We need something to hold a 3 g lithium pouch cell above the circuit board of an indoor quadcopter, 200,000 times a year. Measured from the board's centre and top face, the cell is 12 mm wide, and its underside is flat over the middle 9 mm, from y = -9 to 6.2 mm. Under it sit a motion sensor at y = 1.9 mm and a radio chip at y = -6.25 mm, each 4 x 4 mm and 0.9 mm tall; neither may be touched or pressed. A charge socket begins at y = 10.2 mm. A cover closes over the cell with under a millimetre to spare, so keep the cell low. A crash at 50 g pulls on it with 1.5 N.

Double-sided foam tape holds the cell without a bracket or screws, and a steel-rule die cuts it straight from the roll.

The sensor sits in the middle of the best bonding area, so the pad is a frame round it: 11 x 11 mm outside, with a 5 mm window that leaves 0.5 mm on each side of the chip. Centred on the sensor, it ends 0.65 mm short of the radio chip and well clear of the socket.

At 1.5 mm thick it holds the cell 0.6 mm above both chips and adds little height. The frame has 96 mm² of adhesive, about 63 of it under the cell's flat face, so 1.5 N pulls at only 0.024 MPa. The corners are rounded at 0.5 mm.

CAD program (build123d, mm):

```python
"""Cell pad; the origin is on the board's top face under the sensor's centre, at y = 1.9 from the board's centre."""

from build123d import *

PAD_W, PAD_WINDOW, PAD_T, PAD_CORNER_R = 11, 5, 1.5, 0.5  # a frame on the bare board round the sensor, which holds the cell clear of every part

with BuildPart() as pad:
    with BuildSketch():
        RectangleRounded(PAD_W, PAD_W, PAD_CORNER_R)
        RectangleRounded(PAD_WINDOW, PAD_WINDOW, PAD_CORNER_R, mode=Mode.SUBTRACT)
    extrude(amount=PAD_T)

result = pad.part
```
